On our unmanned helicopter, the upper ring of each swashplate must turn with the rotor mast. A small hinged arm drags it round, and this collar holds that arm to the mast.

Datum: the mast's axis at the collar's mid-height, x toward the arm.
- Mast: 16.96 mm across, with a 3 mm cross hole through the axis at 135° from x.
- Arm: 4 mm thick, with an end of 4 mm radius. It swings in the xz plane on a 4 mm pin, 10 mm long, that lies along y at x = 19.
- Rotor hub: its underside is 10.9 mm above the datum.
- Pitch rods: they pass 31 mm from the axis, at 90° on both sides.

The mast turns at 1,050 rpm outdoors. Ring drag and the centrifugal pull of the linkage come to about 10 N at the pin; allow 50 N for jolts. The collar must not creep or rattle. We need 80 a year.

The load is small, so play and room decide the shape. I mill the collar from 7075: a 30 mm disc, 10 mm thick, which stays 5.9 mm under the hub and well inside the pitch rods.

A lug 10 mm wide reaches out to x = 24. A 4.2 mm slot makes it a fork for the 4 mm arm, with 2.9 mm cheeks. The slot ends at x = 12, 7 mm behind the pin, so the arm's 4 mm end swings free, and 3.5 mm of metal remain to the bore. The pin's hole is reamed to 3.98 mm, so the pin stays put and the arm turns on it.

The bore is 17.02 mm, which slides over the mast with 0.06 mm of play. A 3 mm hole right through at 135° takes a spring pin, which drives the collar and fixes its angle. An M5 set screw opposite the fork takes up the play.

The model, in CadQuery:

```python
"""Follower collar."""

import cadquery as cq

MAST_D = 17
PRESS = 0.02
COLLAR_PIN = 3
COLLAR_PIN_ANGLE = 135
LUG_W = 10
FOLLOWER_PIVOT = 19
FOLLOWER_T = 4
COLLAR_D = 30
COLLAR_T = 10


def star(d, reach, t, r=5.5):
    """A disc with a lug, rounded where they meet it."""
    lug = cq.Workplane("XY").box(reach, LUG_W, t, centered=(False, True, True))
    return (
        cq.Workplane("XY")
        .circle(d / 2)
        .extrude(t / 2, both=True)
        .union(lug)
        .edges("|Z and (not >X)")
        .fillet(r)
    )


def seat(body, d, top):
    """Cuts the mast's bore, with a lead-in at its top."""
    return body.copyWorkplane(cq.Workplane("XY", origin=(0, 0, top))).pushPoints([(0, 0)]).cskHole(d, d + 1, 90)


COLLAR_HOLES = [
    cq.Workplane("XZ", origin=(FOLLOWER_PIVOT, LUG_W / 2, 0)).circle((4 - PRESS) / 2).extrude(LUG_W + 1),
    cq.Workplane("YZ", origin=(-COLLAR_D / 2, 0, 0)).circle(5 / 2).extrude(9),
]
COLLAR_PIN_HOLE = (  # the pin drives and clocks the collar; the set screw takes up its play
    cq.Workplane("YZ")
    .circle(COLLAR_PIN / 2)
    .extrude(COLLAR_D / 2, both=True)
    .rotate((0, 0, 0), (0, 0, 1), COLLAR_PIN_ANGLE)
)


def make_follower_collar():
    collar = star(COLLAR_D, FOLLOWER_PIVOT + 5, COLLAR_T, 2)
    fork = (  # the fork for the arm
        cq.Workplane("XY")
        .box(COLLAR_D, FOLLOWER_T + 0.2, 2 * COLLAR_T, centered=(False, True, True))
        .edges("|Z")
        .fillet(1.6)
        .translate((FOLLOWER_PIVOT - 7, 0, 0))
    )
    collar = seat(collar.cut(fork), MAST_D + 0.02, COLLAR_T / 2)
    for hole in COLLAR_HOLES + [COLLAR_PIN_HOLE]:
        collar = collar.cut(hole)
    return collar


result = make_follower_collar()
```
